Two of these side members form a sliding fork that carries a track's idler axle and tensions the track. Datum: the idler axle with the track taut; "behind" is toward the beam.

- Trough: 84 mm wide, floor 33 mm below the axle; it ends 171 mm behind the axle. The two members stand 52 mm apart inside it.
- Guides: 20 mm sleeves across the trough at axle height, 220 and 522 mm behind. Travel: 50 mm back, 30 mm ahead.
- Axle boss: 45 mm in diameter, welded in.
- Screw lug: 441 to 461 mm behind, 25 below to 65 above the axle, welded between the members. The M20 screw lies 47 mm above the axle; a spanner must reach its 30 mm nut ahead of the lug.
- A fixed bar crosses above, 541 to 561 mm behind, underside 27 mm above the axle.
- Load: 32 kN backward and 7 kN down on the axle, shared by two.
- Mud. 400 a year.

At 15 mm thick, two plates 52 mm apart leave 1 mm to each trough wall. S355 is plasma-cut, so the holes get room: 46 mm for the boss and slots 21 mm wide for the 20 mm sleeves. Each slot is 100 mm long, which gives the 80 mm of travel. The rear slot ends only 1 mm behind the lug, which leaves no room for the lug's rear seam: a 5 mm bead there would stop the sleeve 4 mm short of the full 50 mm back. So that seam is left out from 15 mm below to 15 mm above the axle's height, which passes the sleeve with 5 mm to spare above and below. 34 of its 64 mm remain, and the seam on the lug's front face runs unbroken.

The top edge follows what passes over it. The tail stays 23 mm above the axle, 4 mm under the fixed bar. At the lug the plate rises to 39 mm for a longer weld, by a ramp that still clears the bar by 2 mm with the idler fully back. Ahead of the lug it is low again for 58 mm, for the spanner.

The front slot leaves about 44 x 15 mm of steel. Half the push gives 16,000 / 665 = 24 MPa there. Half the down load, up to 250 mm ahead of the guide, adds 3,500 x 250 / 10,000 = 88 MPa in bending. The lower edge runs 3 mm above the trough floor. A nose of 34 mm radius surrounds the boss.

The model, in CadQuery:

```python
"""Fork plate. Low at the tail, which passes under the fixed bar, and at the jam nut; deepest at the lug."""

import cadquery as cq

IDLER_X, IDLER_Z = 943, 323
SPACER_D = 20
AXLE_MIDDLE_D = 45
TRAVEL, RESERVE = 50, 30  # back, to lift the track off; ahead, for a track that has stretched
GUIDE_X = (421, 723)
FORK_T = 15
FORK_CREST_Z = 362
SPANNER_GAP = 58  # ahead of the lug the fork plates are cut down, so that a spanner reaches the jam nut
FORK_TAIL = 360
FORK_Z = (293, 346)
FORK_RAMP = 28
FORK_R = 34
SLOT_W, BOSS_HOLE = SPACER_D + 1, AXLE_MIDDLE_D + 1  # room for a plasma cut
BAR_T = 20
LUG_X = 482  # the lug's rear seam is left out from 15 below to 15 above the axle's height, for the sleeve at the rear slot's end

tail, lug, crest, low, foot = FORK_TAIL - IDLER_X, LUG_X - IDLER_X, FORK_CREST_Z - IDLER_Z, FORK_Z[1] - IDLER_Z, FORK_Z[0] - IDLER_Z
nut = lug + BAR_T
plate = (
    cq.Workplane("XY")
    .polyline([(0, foot), (0, -foot), (nut + SPANNER_GAP + FORK_RAMP, crest), (nut + SPANNER_GAP, low), (nut, low), (nut, crest), (lug, crest),
               (lug - FORK_RAMP, low), (tail, low), (tail, foot)])
    .close()
    .extrude(FORK_T)
    .edges("|Z").edges(cq.selectors.NearestToPointSelector((nut, low, FORK_T / 2))).fillet(4)
    .edges("|Z and <X").fillet(5)
    .union(cq.Workplane("XY").circle(FORK_R).extrude(FORK_T))
    .faces(">Z").workplane(origin=(0, 0, 0))
    .hole(BOSS_HOLE)
    .pushPoints([(x - IDLER_X + (TRAVEL - RESERVE) / 2, 0) for x in GUIDE_X])
    .slot2D(TRAVEL + RESERVE + SPACER_D, SLOT_W)
    .cutThruAll()
)

result = plate
```
